- The last piece of a robot's wrist: it turns a reducer's output into a standard tool face.
- Tool side, to ISO 9409-1-50-4-M6: 63 mm outside, a 31.5 mm H7 recess, four M6 on a 50 mm circle and a 6 mm dowel hole on that circle.
- Reducer side: a 20 mm pilot that stands out 4 mm, with a grease plug in it that rises a further 3.3 mm; eight M4 threads on a 44 mm circle, the first at 22.5 degrees; a 4 mm pin at 22 mm from the axis, at 0 degrees.
- Angles run counter-clockwise, seen from the tool. The first M6 lies at 45 degrees and the 6 mm dowel hole at 90.
- A gauge pin of 4 mm must enter the rim from the side, at 180 degrees and 7 mm from the reducer's face, to set the axis to zero.
- Quantity: 400 a year.
- Loads: 44 N m of torque, and a 20 kg tool that bends it with 22 N m.
- Keep it short: length adds to the wrist's load.

Two bolt circles, 44 and 50 mm, have to share one small face. Turned by 22.5 degrees against each other, their holes just fit. The M4 heads lie in 8 mm counterbores, which leaves 2.6 mm of metal to the M6 threads and 2.25 to the recess. Such thin walls, and tools that are changed often, call for steel: C45, turned, then drilled, reamed and tapped on the mill, and blackened.

The flange is 14 mm long. The recess takes 6 mm, and behind it a 20 mm bore, 8 deep, centres on the reducer's pilot and still hides the grease plug. The M6 threads run right through. Under the M4 heads 5 mm remain, and the heads end 5 mm below the tool face.

At 44 N m the eight M4 screws share 44 / 0.022 = 2 kN, 250 N each, which friction holds. A reamed 4 mm hole clocks the flange on its pin, and another in the rim takes the gauge.

The part in CadQuery (millimetres):

```python
"""Tool flange. Its axis is x: the reducer's face lies at x = 86, the tool face at x = 100. Angles run from +y towards +z."""

import math
import cadquery as cq

LEAD = 0.5

FLANGE_FACE = 100
J6_OUTPUT_FACE = 86
SHOULDER = 94
R_FLANGE, R_BORE, R_RECESS = 63 / 2, 20 / 2, 31.5 / 2


def reamed(plane, d, depth):
    """A reamed hole with its drill tip; the plane's y points out of the hole."""
    r, core, deep = d / 2, (d - 0.2) / 2, depth + 1
    return (
        cq.Workplane(plane)
        .polyline([
            (0, 0), (r, 0), (r, -depth), (core, -depth), (core, -deep),
            (0, -deep - core * math.tan(math.radians(20))),
        ])
        .close()
        .revolve(360, (0, 0, 0), (0, 1, 0))
    )


# The turned shape in (level, radius), its outer edges chamfered
body = (
    cq.Workplane("XY")
    .polyline([
        (J6_OUTPUT_FACE, R_FLANGE - LEAD),
        (J6_OUTPUT_FACE + LEAD, R_FLANGE),
        (FLANGE_FACE - LEAD, R_FLANGE),
        (FLANGE_FACE, R_FLANGE - LEAD),
        (FLANGE_FACE, R_RECESS + LEAD),
        (FLANGE_FACE - LEAD, R_RECESS),
        (SHOULDER, R_RECESS),
        (SHOULDER, R_BORE + LEAD),
        (SHOULDER - LEAD, R_BORE),
        (J6_OUTPUT_FACE + LEAD, R_BORE),
        (J6_OUTPUT_FACE, R_BORE + LEAD),
    ])
    .close()
    .revolve(360, (0, 0, 0), (1, 0, 0))
)

tool_face = cq.Workplane("YZ", origin=(FLANGE_FACE, 0, 0))

# Flange bolts, M4, with sunk heads
body = body.copyWorkplane(tool_face).polarArray(44 / 2, 22.5, 360, 8).cboreHole(4.5, 8, 9)

# Tool bolts, M6, tapped through
body = body.copyWorkplane(tool_face).polarArray(50 / 2, 45, 360, 4).hole(6)

# Flange dowel, right through
body = body.copyWorkplane(tool_face).pushPoints([(22, 0)]).hole(4)

tool_dowel = reamed(cq.Plane(origin=(FLANGE_FACE, 0, 25), xDir=(0, 1, 0), normal=(0, 0, -1)), 6, 7)
flange_master = reamed(cq.Plane(origin=(93, -31.5, 0), xDir=(1, 0, 0), normal=(0, 0, -1)), 4, 6)

result = body.cut(tool_dowel).cut(flange_master)
```
